- Guides a cable round a right-angled bend inside a robot's elbow fork, and keeps it off metal edges.
- Datum: on the forearm's axis, at the lower end of the fork's bore; z up.
- The bore is 12 mm wide and 18 long. A spigot with a 9 mm hole fills its first 2 mm.
- A slot 7 mm wide leads from the bore to x = 16, between z = 8 and 18, and is open at the top.
- The cable is 4.5 mm thick. It arrives along x with its centre at z = 15.2 and leaves down the axis.
- Below the fork it twists by ±150° as the forearm rolls. Its centre line must not bend tighter than 13 mm.
- 100 a year.

The cable needs a smooth, curved saddle inside a space of 12 mm. Printed PA12 gives that curve directly, and is kinder to a moving sheath than a milled aluminium edge.

The liner is a sleeve 11.7 mm across with a 9 mm bore, so the cable can twist freely. It starts at z = 2.5, half a millimetre above the spigot, and ends level with the top of the bore.

A tab 6.7 mm wide fills the slot out to x = 12, and keeps the liner from turning. In it runs a groove 4.8 mm wide for the 4.5 mm cable. The groove's floor is an arc of 11 mm radius that falls toward the bore. A cable lying on it has its centre line at 11 + 2.25 = 13.25 mm, just over the limit.

The saddle stands in the bore too, so that the arc runs on down to x = 2.3 at the liner's lower end, where it is 4° from the vertical. A plain 9 mm bore would cut the arc off at x = 4.5, where it is still 37° from the vertical. A cable pulled taut could kink over that edge, down to half its own thickness, 2.25 mm instead of 13. Beside the saddle, the bore still leaves 6.8 mm for the 4.5 mm cable.

The play of 0.15 mm all round takes the adhesive, so the liner needs no screws.

CAD program (build123d, mm):

```python
"""Fork liner. Lines the bore in the elbow fork's base, and carries the cable round its bend on a saddle.
The origin is on the elbow's axis, 67 mm above the brief's datum: z = -67 here is z = 0 there."""

from build123d import *

X, Y, Z = Vector(1, 0, 0), Vector(0, 1, 0), Vector(0, 0, 1)
HERE = Location()
PILOT_H = 2


def block(x0, x1, y0, y1, z0, z1, radius=0, along=Axis.Z):
    """A box between these limits, with the edges along one axis rounded."""
    (x0, x1), (y0, y1), (z0, z1) = sorted((x0, x1)), sorted((y0, y1)), sorted((z0, z1))
    box = Solid.make_box(x1 - x0, y1 - y0, z1 - z0, Plane((x0, y0, z0)))
    return box.fillet(radius, box.edges().filter_by(along)) if radius else box


def rod(d, low, high, at=HERE):
    """A cylinder along the Z of at."""
    return Solid.make_cylinder(d / 2, high - low, Plane.XY.offset(low)).moved(at)


def cut(*solids):
    add(list(solids), mode=Mode.SUBTRACT)


def facing(way, point=(0, 0, 0), across=None):
    """A place whose Z points this way, and whose X lies along across."""
    return Location(Plane(point, across or (Y if abs(way.X) > 0.9 else X - way * way.X), way))


FORK_BASE = (-59, -49)
UNIT_PILOT = 12
FOREARM_OUTPUT = facing(Z, (0, 0, -67))

with BuildPart() as liner:
    low, bend = FOREARM_OUTPUT.position.Z + PILOT_H + 0.5, 11
    add([rod(UNIT_PILOT - 0.3, low, FORK_BASE[1]), block(0, 12, -3.35, 3.35, *FORK_BASE)])
    saddle = rod(2 * bend, -5, 5, facing(Y, (bend + 2.3, 0, -65.3)))
    cut(rod(9, low, FORK_BASE[1]).fuse(block(0, 12, -2.4, 2.4, low, FORK_BASE[1])).cut(saddle))  # bore and groove both leave the saddle standing

result = liner.part
```
